Each arm of a folding spraying drone turns on one upright pin, which also carries the arm's bending in flight. An engineer is to design that pin.

What it meets, measured from the middle of the hinge:
- a fork with two ears, from 29.05 to 35 mm above and below the middle, each with a 12 mm H7 bore;
- the arm's two bushes, 12 mm bore, from 17 to 29 mm above and below.

What it must do:
- let the arm swing 128° by hand, thousands of times;
- take 516 N·m of arm bending at 2.5 g, as a pair of opposite forces on the bushes;
- stay in place under vibration, yet come out at the field's edge with simple tools;
- resist water and spray chemicals.

Yearly need: 2,000.

The bending acts on bushes whose middles are 46 mm apart, so each pushes with 516 / 0.046 = 11.2 kN. The ears' middles are 64 mm apart, so each ear holds the pin with 516 / 0.064 = 8.1 kN, 9 mm beyond the middle of the bush. That gives 73 N·m in the pin, or about 430 MPa at 12 mm diameter. Soft stainless steel would yield, so the pin is 420 steel, turned, hardened and then ground. The hard, smooth surface also suits the bushes.

The diameter is 11.97 mm, a sliding fit in the bores. An 18 mm head, 2.5 mm thick, rests on the upper ear and keeps the pin from falling through.

At the other end a groove 9 mm in diameter takes an E-clip. It begins 70.1 mm under the head, so the clip sits just outside the 70 mm fork and clamps nothing. The groove lies beyond the ear, where no bending reaches it. A chamfered tip helps the pin through both bushes.

The model, in CadQuery:

```python
"""Hinge pin."""

import cadquery as cq

FORK_H = 70
PIN_D = 12
LEVER_PIN_D = 8

E_CLIPS = {PIN_D: (9, 18.5, 1.1), LEVER_PIN_D: (6, 12, 0.7)}  # DIN 6799: groove, outside, thickness


def pin_profile(d):
    """A headed pin through the fork, with a groove for an E-clip; z = 0 under the head."""
    r, at, groove, width = (d - 0.03) / 2, -FORK_H - 0.1, E_CLIPS[d][0], E_CLIPS[d][2] + 0.05
    return [
        (0, 2.5),
        (d / 2 + 2.5, 2.5),
        (d / 2 + 3, 2),
        (d / 2 + 3, 0),
        (r, 0),
        (r, at + 0.4),
        (r - 0.4, at),
        (groove / 2, at),
        (groove / 2, at - width),
        (r, at - width),
        (r, at - width - 1.8),
        (r - 0.7, at - width - 2.5),
        (0, at - width - 2.5),
    ]


points = pin_profile(PIN_D)

result = cq.Workplane("XZ").polyline(points).close().revolve(360, (0, 0), (0, 1))
```
